The body of a 24 V starter solenoid, which also carries its magnetic flux and electrical return. Heights z run from the mounting face toward the terminals.
- Drive housing: 54 mm recess, up to 3 mm deep, with a 34 mm clear hole; three M5 screws at 60, 180 and 300° on a 46.5 mm circle, entering 5 to 7 mm.
- Guide tube, 30 mm outside, starting at z = −8.4.
- Wave washer, 39.6 mm across, seated at z = 6.1.
- Coil, 53 mm across, z = 8 to 46; its 2.8 mm locating pip at radius 23.25 mm, 0°, reaches z = 2.2.
- Steel core disc, 57.05 mm, z = 46 to 51, edge chamfered 0.8 mm; the plunger strikes it toward the terminals, pulled with 700 N.
- Brittle cap on the core: 57.7 mm flange, shoulder rounded at 7 mm radius from z = 56.2 to 59.7. It must not take the blow.
- The plunger has 528 mm² of iron.
- Outside at most 66 mm; engine spray; 50,000 a year.

Flux, threads and a permanent closure all point to soft steel. I use C10C, cold extruded as a cup, annealed, turned and zinc plated; from bar, about four fifths would be chips. Outside 60 mm and bore 53.5 mm give 579 mm² of iron, more than the plunger's. The floor is 7 mm thick, as deep as the longest M5 screw enters. A 33 mm boss, 9 mm high, carries the guide tube in a 30.12 mm bore and lengthens the path for flux into the plunger.

The core presses into a 57 mm seat against a shoulder at z = 46. Steel from the seat's mouth is staked 0.7 mm inward over its chamfer, so the blow goes into the case and not the cap. Above that the wall thins to a 1 mm lip, bent through 45° over the cap's shoulder. A 40 mm recess centres the wave washer. The pip's hole is 3 mm wide and 5 mm deep, and stops 2 mm short of the mounting face.

CAD program (FreeCAD, mm):

```python
"""Case. With open_lip, the lip stands straight and that long, as before staking and crimping."""

import math

import FreeCAD as App
import Part
from FreeCAD import Vector

CASE_D, CASE_EDGE = 60, 1.5
STEP_D, STEP_H = 54, 3  # centres the solenoid in the starter's drive housing
BOSS_D, BOSS_H, BOSS_MOUTH = 33, 9, 0.6
BREAK = 0.4  # chamfers and roots of turned steps
MOUNT_PCD, MOUNT_THREAD, MOUNT_SINK = 46.5, 5, 6.2  # ISO M5 for the starter's screws, which enter 5 to 7
MOUNT_ANGLES = (60, 180, 300)
CASE_BORE, END_WALL, FLOOR_R = 53.5, 7, 0.6
WAVE_SEAT_D, WAVE_SEAT_Z = 40, 6.1  # recess that centres the wave washer
PIP_X, PIP_HOLE, PIP_DEPTH = MOUNT_PCD / 2, 3, 5  # takes the bobbin's pip, which sets the terminals' angle to the mounting holes
SEAT_D, SEAT_Z = 57, 46  # step for the core
LIP_BORE, SEAT_LEAD_IN = 58, 1  # the core passes the lip freely
CRIMP_Z, CRIMP_R, CRIMP_ANGLE = 54.5, 7, 45  # end of the lip
LIP_T = (CASE_D - LIP_BORE) / 2
SLEEVE_D = 30
BOSS_BORE = SLEEVE_D + 0.12  # slip fit on the drawn tube
CORE_T = 5
CORE_BACK_Z = SEAT_Z + CORE_T
CORE_EDGE, STAKE = 0.8, 0.7  # the mouth of the seat is staked all round into the core's chamfer, and takes the plunger's blow
STAKE_Z = CORE_BACK_Z - CORE_EDGE + STAKE


def corners(shape, *points):
    """Picks the turned edges at these (radius, z)."""
    return [
        edge for edge in shape.Edges
        if isinstance(edge.Curve, Part.Circle) and any(
            math.hypot(edge.Curve.Radius - r, edge.Curve.Center.z - z) < 1e-3 for r, z in points
        )
    ]


def crimp_point(radius, angle):
    a = math.radians(angle)
    return Vector(lip - CRIMP_R + radius * math.cos(a), 0, CRIMP_Z + radius * math.sin(a))


def turn(wire):
    return Part.Face(wire).revolve(Vector(0, 0, 0), Vector(0, 0, 1), 360)


open_lip = 0

top, bore, seat, lip = CRIMP_Z + open_lip, BOSS_BORE / 2, SEAT_D / 2, LIP_BORE / 2
staked = [(lip, STAKE_Z), (seat - STAKE, STAKE_Z), (seat, STAKE_Z - STAKE)]
ledge = [(lip, STAKE_Z + SEAT_LEAD_IN), (seat, STAKE_Z)] if open_lip else staked
profile = [
    (bore, -BOSS_H), (BOSS_D / 2, -BOSS_H), (BOSS_D / 2, 0), (STEP_D / 2, 0), (STEP_D / 2, STEP_H),
    (CASE_D / 2, STEP_H), (CASE_D / 2, top), (lip, top), *ledge, (seat, SEAT_Z), (CASE_BORE / 2, SEAT_Z), (CASE_BORE / 2, END_WALL),
    (WAVE_SEAT_D / 2, END_WALL), (WAVE_SEAT_D / 2, WAVE_SEAT_Z), (bore, WAVE_SEAT_Z),
]
case = turn(Part.makePolygon([Vector(r, 0, z) for r, z in profile + profile[:1]]))
case = case.makeChamfer(BREAK, corners(case, (BOSS_D / 2, -BOSS_H), (STEP_D / 2, 0), (bore, WAVE_SEAT_Z)))
case = case.makeChamfer(BOSS_MOUTH, corners(case, (bore, -BOSS_H)))
case = case.makeFillet(BREAK, corners(case, (BOSS_D / 2, 0), (STEP_D / 2, STEP_H), (seat, SEAT_Z)))
case = case.makeFillet(CASE_EDGE, corners(case, (CASE_D / 2, STEP_H)))
case = case.makeFillet(FLOOR_R, corners(case, (CASE_BORE / 2, END_WALL)))
if not open_lip:
    inner = [crimp_point(CRIMP_R, angle) for angle in (0, CRIMP_ANGLE / 2, CRIMP_ANGLE)]
    outer = [crimp_point(CRIMP_R + LIP_T, angle) for angle in (0, CRIMP_ANGLE / 2, CRIMP_ANGLE)]
    crimp = turn(Part.Wire([
        Part.LineSegment(inner[0], outer[0]).toShape(),
        Part.Arc(*outer).toShape(),
        Part.LineSegment(outer[2], inner[2]).toShape(),
        Part.Arc(*reversed(inner)).toShape(),
    ]))
    case = case.fuse(crimp).removeSplitter()

# the mounting holes are sunk from below
for angle in MOUNT_ANGLES:
    a = math.radians(angle)
    mount = Vector(MOUNT_PCD / 2 * math.cos(a), MOUNT_PCD / 2 * math.sin(a), 0)
    case = case.cut(Part.makeCylinder(MOUNT_THREAD / 2, END_WALL + 1, mount))
    case = case.cut(Part.makeCone(MOUNT_SINK / 2, 0, MOUNT_SINK / 2, mount))
case = case.cut(Part.makeCylinder(PIP_HOLE / 2, PIP_DEPTH, Vector(PIP_X, 0, END_WALL - PIP_DEPTH)))

result = case
Part.show(result)
```
